A small steel bracket holds the upright shaft of a hoe's feeler. It has a floor and a roof, 42 mm apart, and a back wall. Your piece closes one side and ties floor to roof.

Measure from the bracket's front edge and from the floor. The back wall's face is at 58 mm. An inductive sensor, 12 mm in diameter, comes forward from that wall, parallel to your piece. Its axis is 27 mm up and 9 mm from your inner face, and its sensing end is at 33.5 mm. No steel may come within 7 mm of the sensing end, or it will switch by mistake.

Loads are modest: the feeler's spring pulls the shaft backwards with up to 290 N, level and almost parallel to your piece, 93.5 mm above the floor. The bracket is welded, painted, and out in the rain. There are 150 a year.

A full wall would pass 3 mm from the sensor's flank, where 7 are needed. So the wall becomes an L: a post at the front and a low sill along the floor, with the corner above the sensor's side cut away.

The post is 18 mm long and as high as the gap, 42 mm. It ends 15.5 mm ahead of the sensing end. The sill is 12 mm high, and its nearest edge stays about 11 mm from the sensor. It keeps the full 58 mm of length for the seam on the floor and meets the back wall.

The post alone ties floor to roof on this side. The spring's pull bends it. Even if the post took all 290 N without help from the back wall, its 18 x 8 mm section, with a modulus of 8 x 18² / 6 = 432 mm³, would see 290 x 93.5 / 432 = 63 MPa at the floor. Mild steel S235 yields at 235 MPa, so it is plenty, and it welds easily. The thickness of 8 mm gives the seams a solid edge. A 6 mm radius eases the inner corner. One laser cut makes the piece.

The part in build123d (millimetres):

```python
"""Feeler side wall, drawn lying flat.

x runs back from the bracket's front edge, y up from the floor, and z outward from the inner face.
BRACKET_FRONT and BACK_WALL_Y are measured from the shaft's axis.
"""

import math
from build123d import *

BRACKET_T, BRACKET_GAP = 8, 42
BRACKET_FRONT = -26
BRACKET_R = 6
BACK_WALL_Y = 32
SIDE_WALL_POST, SIDE_WALL_SILL = 18, 12  # the rest of the wall is cut away beside the sensor


def corners(sketch, points):
    """The sketch's vertices at these points."""
    return [v for v in sketch.vertices() if any(math.dist((v.X, v.Y), p) < 0.01 for p in points)]


length, notch = BACK_WALL_Y - BRACKET_FRONT, (SIDE_WALL_POST, SIDE_WALL_SILL)
with BuildPart() as wall:
    with BuildSketch() as outline:
        Rectangle(length, BRACKET_GAP, align=Align.MIN)
        with Locations(notch):
            Rectangle(length, BRACKET_GAP, align=Align.MIN, mode=Mode.SUBTRACT)
        fillet(corners(outline, [notch]), BRACKET_R)
    extrude(amount=BRACKET_T)

result = wall.part
```
